Design the finger of a servo gripper that picks up drinks bottles in classrooms. One design serves both sides, 60 a year, without moulds. Measure from the servo's shaft axis, at the hand's middle plane.

- The servo horn's face is 24.7 mm to one side: 20.5 across, pilot ring 7.6 x 0.8, four 2.1 holes on a 14.5 circle. Its centre screw (head 4.5) goes in last, from outside.
- On the other side a fixed sleeve, 4 across, runs from 25.6 to 30.6. It can stray 0.8 along the axis.
- Swing from 45° inward, while the other finger leans away, to 90° outward; servo, frame and lead between reach 25 from the axis.
- The opposite finger's axis is 28.4 away; the tips must meet.
- Hold bottles 50 to 70 across, up to 0.5 kg.
- Survive the servo's stall torque, 0.64 N m, resisted at the tip.
- Reach at most 110, overall width at most 75.

The servo drives one side only, so that leg takes all 0.64 N m. It is 5 mm wide, and a rib makes it 7 mm deep beside the root window's corner: 640 / 41 mm³ = 16 MPa, against about 45 for PLA along its layers. Printing the finger solid on its driven side makes the layers follow leg, plate and tip.

The window ends 27 mm out, clear of frame and lead. Above it the plate thins to 2.5 mm, with three slots to save weight. The tip curves 14.5 mm inward, so a bottle settles against it instead of sliding out.

The 5 mm driven lobe has a 7.8 mm seat that centres the horn, and a 5 mm hole that passes the centre screw. The idle lobe is 3.2 mm thick on the 5 mm sleeve. That leaves 0.9 mm at each side, more than the 0.8 mm stray. Lobes 23 mm across leave 5.4 mm between the two fingers.

The part in build123d (millimetres):

```python
"""Finger."""

from build123d import *

FLANGE_H = 27
HORN_FACE_H = 44.5
HORN_PILOT_D = 7.6
HORN_SCREW_HEAD_D = 4.5
LOBE_SCREW_CIRCLE, LOBE_SCREWS = 14.5, 4
LOBE_SCREW_D = 2
LOBE_HOLE_D = LOBE_SCREW_D + 0.1  # in lobe and horn alike
SLEEVE_L = 5
END_PLAY = 0.9  # each side of the idle lobe; servo, horn, frame, finger and sleeve together stray by 0.8 at worst
EDGE_BREAK = 0.3
UPRIGHT_T = 14.4
SERVO_Y = FLANGE_H - UPRIGHT_T / 2  # the servo's bottom from the middle plane
FINGER_W, FINGER_L, PLATE_T = 59.4, 90.5, 2.5
LEG_T, LEG_L, ROOT_L = 4.8, 22, 45
LEG_RIB_DEPTH, LEG_RIB_END, LEG_RIB_FLANK = 7, 56, 3
LOBE_R, LOBE_BLEND, ROOT_BLEND = 11.5, 7, 60
HORN_SEAT_Z = HORN_FACE_H - SERVO_Y
LOBE_T = FINGER_W / 2 - HORN_SEAT_Z
IDLE_LOBE_T, IDLE_RAMP = SLEEVE_L - 2 * END_PLAY, (12, 18)  # thinner, so that the servo gets in behind the horn
TIP_RISE, TIP_REACH, TIP_W, TIP_EDGE_R, TAPER_FROM = 19.5, 14.5, 54, 0.5, 55
WINDOW_W, WINDOW_TOP, WINDOW_R = FINGER_W - 2 * LOBE_T, 27, 7
SLOT_L, SLOT_W, SLOT_R, SLOT_X, SLOTS = 36, 13, 5, 53, 3
SLOT_PITCH = (WINDOW_W - SLOT_W) / (SLOTS - 1)
DRIVER_HOLE_D = HORN_SCREW_HEAD_D + 0.5
PIVOT_HOLE_D = 4.2
HORN_SEAT_D, HORN_SEAT_DEPTH = HORN_PILOT_D + 0.2, 1.4  # centres the horn
TIP_IN = TIP_REACH - LOBE_R
UNDER_TOP = (Align.CENTER, Align.CENTER, Align.MAX)
LOBE_HOLES = [Rot(0, 0, k * 360 / LOBE_SCREWS) * Pos(LOBE_SCREW_CIRCLE / 2, 0) for k in range(LOBE_SCREWS)]
HORN_MOUTH = Pos(0, 0, HORN_SEAT_Z) * Rot(180, 0, 0)
DRIVER_MOUTH = Pos(0, 0, FINGER_W / 2)
LOBE_MOUTHS = [hole * DRIVER_MOUTH for hole in LOBE_HOLES]
PIVOT_MOUTH = Pos(0, 0, -FINGER_W / 2) * Rot(180, 0, 0)


def level(z):
    return Plane.XY.offset(z)


straight, inside = FINGER_L - TIP_RISE, LOBE_R - PLATE_T
with BuildPart() as finger:
    # One section from edge to edge: lobe, leg, straight plate and a tip that curves inward on a quarter ellipse
    with BuildSketch() as outline:
        with Locations((straight, -TIP_IN)):
            Ellipse(TIP_RISE, TIP_REACH)
            Ellipse(TIP_RISE - PLATE_T, TIP_REACH - PLATE_T, mode=Mode.SUBTRACT)
            Rectangle(FINGER_L, FINGER_L, align=Align.MIN, mode=Mode.INTERSECT)
        Polygon((0, LOBE_R - LEG_T), (LEG_L, LOBE_R - LEG_T), (ROOT_L, inside), (straight, inside), (straight, LOBE_R), (0, LOBE_R), align=None)
        Circle(LOBE_R)
        fillet(outline.vertices().sort_by_distance((LOBE_R, LOBE_R - LEG_T))[0], LOBE_BLEND)
        fillet([outline.vertices().sort_by_distance(knee)[0] for knee in ((LEG_L, LOBE_R - LEG_T), (ROOT_L, inside))], ROOT_BLEND)
        fillet(outline.vertices().sort_by(Axis.X)[-2:], TIP_EDGE_R)
    extrude(amount=FINGER_W / 2, both=True)
    # The rib along the driven edge. Its flank slopes into the bar between window and slots
    crest = Vector(LEG_RIB_END - LEG_L, LEG_RIB_DEPTH - PLATE_T).normalized()
    root = LOBE_R - LEG_RIB_DEPTH - LEG_L * crest.Y / crest.X
    with BuildSketch(level(HORN_SEAT_Z)) as rib:
        Polygon((0, root), (LEG_RIB_END, inside), (straight, inside), (straight, LOBE_R), (0, LOBE_R), align=None)
        Circle(LOBE_R)
        fillet(rib.vertices().sort_by_distance((LOBE_R, root))[0], LOBE_BLEND)
        fillet(rib.vertices().sort_by_distance((LEG_RIB_END, inside))[0], ROOT_BLEND)
    extrude(amount=LOBE_T)
    with BuildSketch(Plane.YZ), Locations((root, HORN_SEAT_Z)):
        Polygon((0, 0), (LEG_RIB_FLANK, -LEG_RIB_FLANK), (LEG_RIB_FLANK, 0), align=None)
    extrude(amount=ROOT_L, dir=crest)
    chamfer([edge for k in (0, -1) for edge in finger.faces().sort_by(Axis.Z)[k].edges()], EDGE_BREAK)
    # The sides draw in toward the tip
    with BuildSketch(Plane.XZ):
        with BuildLine():
            TangentArc((TAPER_FROM, FINGER_W / 2), (FINGER_L, TIP_W / 2), tangent=(1, 0))
            Polyline((FINGER_L, TIP_W / 2), (FINGER_L + 1, TIP_W / 2), (FINGER_L + 1, FINGER_W), (TAPER_FROM, FINGER_W), (TAPER_FROM, FINGER_W / 2))
        make_face()
        mirror(about=Plane.XZ)
    extrude(amount=2 * LOBE_R, both=True, mode=Mode.SUBTRACT)
    # The root window leaves the two legs; three slots lighten the plate
    with BuildSketch(Plane.XZ):
        RectangleRounded(2 * WINDOW_TOP, WINDOW_W, WINDOW_R)
        with Locations((SLOT_X, 0)), GridLocations(0, SLOT_PITCH, 1, SLOTS):
            RectangleRounded(SLOT_L, SLOT_W, SLOT_R)
        lobe = IDLE_LOBE_T - FINGER_W / 2
        Polygon((-WINDOW_TOP, lobe), (IDLE_RAMP[0], lobe), (IDLE_RAMP[1], -WINDOW_W / 2), (-WINDOW_TOP, -WINDOW_W / 2), align=None)
    extrude(amount=2 * LOBE_R, both=True, mode=Mode.SUBTRACT)
    # Driven lobe: the way in for the horn screw, the horn's seat, and four screw holes
    with Locations(DRIVER_MOUTH):
        CounterSinkHole(DRIVER_HOLE_D / 2, DRIVER_HOLE_D / 2 + EDGE_BREAK, LOBE_T, 90)
    with Locations(HORN_MOUTH):
        Hole(HORN_SEAT_D / 2, HORN_SEAT_DEPTH)
        Cone(HORN_SEAT_D / 2, HORN_SEAT_D / 2 + EDGE_BREAK, EDGE_BREAK, align=UNDER_TOP, mode=Mode.SUBTRACT)
    with Locations(*LOBE_MOUTHS):
        CounterSinkHole(LOBE_HOLE_D / 2, LOBE_HOLE_D / 2 + EDGE_BREAK, LOBE_T, 90)
    with Locations(PIVOT_MOUTH):
        CounterSinkHole(PIVOT_HOLE_D / 2, PIVOT_HOLE_D / 2 + EDGE_BREAK, LOBE_T, 90)

result = finger.part
```
